A 20 g action camera rides on the top of our small drone, and this part holds it. The camera has two fingers, 3 mm thick and 6.2 mm apart centre to centre, for an M3 bolt and nut; the owner sets its tilt and tightens the bolt with one tool.

From the craft's centre, with y to the tail, three M2 button-head screws go down into the flat main plate at (±11.4, -40.3) and (0, -25). A battery lies on the plate behind y = -22, and the pilot's camera sits ahead, so keep the hinge between y = -40 and -25. In a 3 m/s bump the camera pushes with about 20 N from any side, some 15 mm above the bolt. Rigid filament only; 300 a year.

Two camera fingers want three on the mount. I make these 2.8 mm thick with 3.4 mm gaps, because a rigid print needs 0.2 mm of play a side; the bolt closes it. They are 10 mm across, with the 3.4 mm bolt hole 11.5 mm above the plate. One outer finger has a hexagon pocket 1.2 mm deep, so the nut needs no spanner.

A sideways push is the worst. Above the 3 mm base the lever is 8.5 + 15 = 23.5 mm, so 20 N gives 470 N mm. Three fingers of 10 × 2.8 mm have 39 mm³ together: 12 MPa. PETG bears that along its layers but less well across them, so the part is printed on its rear edge, with support, and the layers run up the fingers.

The screw heads sit in 1 mm counterbores. The base has two windows between the fingers. The mount doesn't damp vibration.

The part in FreeCAD (millimetres):

```python
"""Action camera mount."""

import math
import FreeCAD as App
import Part
from FreeCAD import Vector

M2_CLEAR = 2.2
M3_CLEAR, M3_NUT_TRAP, M3_NUT_SINK = 3.4, 5.7, 1.2  # ISO 4032 M3
MOUNT_SCREW_X, MOUNT_SCREW_Y, MOUNT_REAR_Y = 11.4, -40.3, -25.0
MOUNT_T, MOUNT_SINK = 3.0, 1.0
MOUNT_FRONT, MOUNT_BACK, MOUNT_BACK_HALF = -37.5, -25.8, 9.5
MOUNT_EAR_R, MOUNT_SINK_D = 2.8, 4.1
FINGER_T, FINGER_GAP, FINGER_R = 2.8, 3.4, 5.0  # 0.2 of play a side, for a rigid print
HINGE_Y, HINGE_H = MOUNT_FRONT + FINGER_R, 11.5
MOUNT_WINDOW = (-35.4, -28.5)
MOUNT_SCREWS = [(MOUNT_SCREW_X, MOUNT_SCREW_Y), (-MOUNT_SCREW_X, MOUNT_SCREW_Y)]


def polar(r, angle, about=(0, 0)):
    return (about[0] + r * math.cos(math.radians(angle)), about[1] + r * math.sin(math.radians(angle)))


def rounded(plate, corner, r):
    """The plate with its upright edge at corner filleted."""
    middle = corner + Vector(0, 0, MOUNT_T / 2)
    return plate.makeFillet(r, [e for e in plate.Edges if e.CenterOfMass.distanceToPoint(middle) < 1e-3])


# Right half of the base, with its screw ear
back = Vector(MOUNT_BACK_HALF, MOUNT_BACK, 0)
flank = Vector(*polar(MOUNT_EAR_R, 18, (MOUNT_SCREW_X, MOUNT_SCREW_Y)), 0)
ear_tip = Vector(MOUNT_SCREW_X, MOUNT_SCREW_Y - MOUNT_EAR_R, 0)
ear_inner = Vector(MOUNT_SCREW_X - MOUNT_EAR_R, MOUNT_SCREW_Y, 0)
front = Vector(MOUNT_SCREW_X - MOUNT_EAR_R, MOUNT_FRONT, 0)
outline = Part.Wire([
    Part.makeLine(back, flank),
    Part.Arc(flank, ear_tip, ear_inner).toShape(),
    Part.makeLine(ear_inner, front),
    Part.makeLine(front, Vector(0, MOUNT_FRONT, 0)),
    Part.makeLine(Vector(0, MOUNT_FRONT, 0), Vector(0, MOUNT_BACK, 0)),
    Part.makeLine(Vector(0, MOUNT_BACK, 0), back),
])
half = Part.Face(outline).extrude(Vector(0, 0, MOUNT_T))
half = rounded(half, back, 1)
half = rounded(half, front, 0.5)
base = half.fuse(half.mirror(Vector(0, 0, 0), Vector(1, 0, 0))).removeSplitter()

# Rear screw lug, its seam turned into the base
rear = Vector(0, MOUNT_REAR_Y, 0)
lug = Part.makeCylinder(MOUNT_EAR_R, MOUNT_T, rear)
lug.rotate(rear, Vector(0, 0, 1), -90)
base = base.fuse(lug).removeSplitter()

pitch = FINGER_T + FINGER_GAP
windows = [
    Part.makeBox(FINGER_GAP, MOUNT_WINDOW[1] - MOUNT_WINDOW[0], MOUNT_T + 2,
                 Vector(side * pitch / 2 - FINGER_GAP / 2, MOUNT_WINDOW[0], -1))
    for side in (1, -1)
]
base = base.cut(windows)

# Hinge fingers
x = -FINGER_T / 2
foot = Part.makePolygon([
    Vector(x, HINGE_Y - FINGER_R, HINGE_H),
    Vector(x, HINGE_Y - FINGER_R, 0),
    Vector(x, HINGE_Y + FINGER_R, 0),
    Vector(x, HINGE_Y + FINGER_R, HINGE_H),
])
top = Part.Arc(
    Vector(x, HINGE_Y + FINGER_R, HINGE_H),
    Vector(x, HINGE_Y, HINGE_H + FINGER_R),
    Vector(x, HINGE_Y - FINGER_R, HINGE_H),
).toShape()
finger = Part.Face(Part.Wire(foot.Edges + [top])).extrude(Vector(FINGER_T, 0, 0))
fingers = [finger.translated(Vector(k * pitch, 0, 0)) for k in (-1, 0, 1)]
mount = base.multiFuse(fingers).removeSplitter()

# Hinge screw and its nut trap
outside = pitch + FINGER_T / 2
hinge = Part.makeCylinder(M3_CLEAR / 2, 2 * outside + 2, Vector(-outside - 1, HINGE_Y, HINGE_H), Vector(1, 0, 0))
mount = mount.cut(hinge)
nut_r = M3_NUT_TRAP / 2 / math.cos(math.radians(30))
nut = Part.makePolygon([Vector(outside, *polar(nut_r, 60 * i, (HINGE_Y, HINGE_H))) for i in range(7)])
mount = mount.cut(Part.Face(nut).extrude(Vector(-M3_NUT_SINK, 0, 0)))

# Counterbored mounting screws
for x, y in MOUNT_SCREWS + [(0, MOUNT_REAR_Y)]:
    mount = mount.cut(Part.makeCylinder(M2_CLEAR / 2, MOUNT_T + 2, Vector(x, y, -1)))
    mount = mount.cut(Part.makeCylinder(MOUNT_SINK_D / 2, MOUNT_SINK + 1, Vector(x, y, MOUNT_T - MOUNT_SINK)))

result = mount.removeSplitter()
Part.show(result)
```
